A battery main switch and two push-to-reset breakers need a mount at the tail of a small warehouse vehicle, where an operator reaches them through an opening in the body. The mount attaches to the tip of a steel castor bracket: a channel 78 wide with a 2 mm floor and flanks 14 high.

From the middle of the bracket's tip, at its underside:
- switch axis 11 inboard and 32 up; M22 neck, body 44 square, and a 4 mm locating peg 16 outboard of the axis;
- breakers with M10 necks and bodies 30 wide by 16 high, side by side above the switch;
- body opening 70 wide, centred on the switch axis, from 10 to 80 up.

A thumb presses a breaker with up to 50 N. We need 300 a year, for dry halls.

All three devices clamp on a flat panel, so a flat laser-cut plate of 2 mm S235 is enough. It welds to the bracket's tip and is coated with the chassis.

The plate is 78 by 84 mm and centred on the switch, not on the bracket, so 67 mm of its foot overlaps the bracket for welding. The switch gets a 22.3 mm hole and a 4.5 mm hole for its peg, which stops it from turning with the handle. The breakers' 10.2 mm holes sit 68 mm up and 34 mm apart. That leaves 6 mm between their bodies and the switch's, 4 mm between each other, and keeps both inside the body opening.

A 50 N push there bends the foot with 50 × 66 = 3.3 Nm. Over 67 mm of 2 mm plate that is 74 MPa, well under the steel's 235 MPa yield.

CAD program (build123d, mm):

```python
"""Switch plate.

The origin lies at the bracket's underside, below the switch axis and so 11 inboard of the bracket's middle.
x points inboard, y up and z out toward the operator. SWITCH_Z, BREAKER_Z and CASTOR_H, the bracket's underside, are heights above the ground.
"""

from build123d import *

CASTOR_H = 100
SWITCH_HOLE = 22.3
BREAKER_HOLE = 10.2
SWITCH_PEG = 16
PEG_HOLE = 4.5
BRACKET_W = 78
BRACKET_T = 2
SERVICE_H = 84
SWITCH_Z, BREAKER_Z, BREAKER_PITCH = 132, 168, 34
SIDES = (1, -1)  # inboard and outboard of the switch axis
holes = [(0, SWITCH_Z, SWITCH_HOLE), (-SWITCH_PEG, SWITCH_Z, PEG_HOLE), *[(s * BREAKER_PITCH / 2, BREAKER_Z, BREAKER_HOLE) for s in SIDES]]

with BuildPart() as plate:
    with BuildSketch() as outline:
        Rectangle(BRACKET_W, SERVICE_H, align=(Align.CENTER, Align.MIN))
        fillet(outline.vertices().group_by(Axis.Y)[-1], 6)
        for x, z, d in holes:
            with Locations((x, z - CASTOR_H)):
                Circle(d / 2, mode=Mode.SUBTRACT)
    extrude(amount=BRACKET_T)

result = plate.part
```
